Two of these stand at the tail of a small quadcopter and keep its plates 25 mm apart. An M2 screw enters each end on the axis, reaching 4 mm in from below and 3 mm from above. A flexible mount slides down over the pair and grips them; its sleeves may be 6.4 mm outside and need at least 1 mm of wall. A pull on the battery plug in that mount brings 28 N sideways to each, about 15 mm up. Light weight matters, and the yearly need is 1,000.

The sleeve's wall limits the diameter to 4.4 mm, and the M2 threads need metal round them. A 4 mm bar leaves 1 mm beside the thread. I turn the post from 6061 aluminium, faced to 25 mm.

Treated as a beam held at both ends, it sees 28 × 15 × 10 / 25 = 168 N mm. On a solid 4 mm section that is 168 / 6.3 = 27 MPa, which 6061 carries easily. The threads are 5 mm deep with tap holes to 5.8 mm, so both screws have room to spare and the middle 13.4 mm stays solid, where the bending is greatest.

A 0.3 mm chamfer at each end lets the tight sleeve start without being cut. Both ends are the same, so the post can't be fitted upside down.

The model, in CadQuery:

```python
"""Post."""

import cadquery as cq

THREAD, PITCH = 2, 0.4
CLEAR_H = 25
POST_D, POST_THREAD_L = 4, 5
LEAD_IN = 0.3

result = (
    cq.Workplane("XY")
    .circle(POST_D / 2)
    .extrude(CLEAR_H)
    .edges("%CIRCLE")
    .chamfer(LEAD_IN)
    .faces("<Z")
    .workplane()
    .cboreHole(THREAD - PITCH, THREAD, POST_THREAD_L, depth=POST_THREAD_L + 2 * PITCH)
    .faces(">Z")
    .workplane()
    .cboreHole(THREAD - PITCH, THREAD, POST_THREAD_L, depth=POST_THREAD_L + 2 * PITCH)
)
```
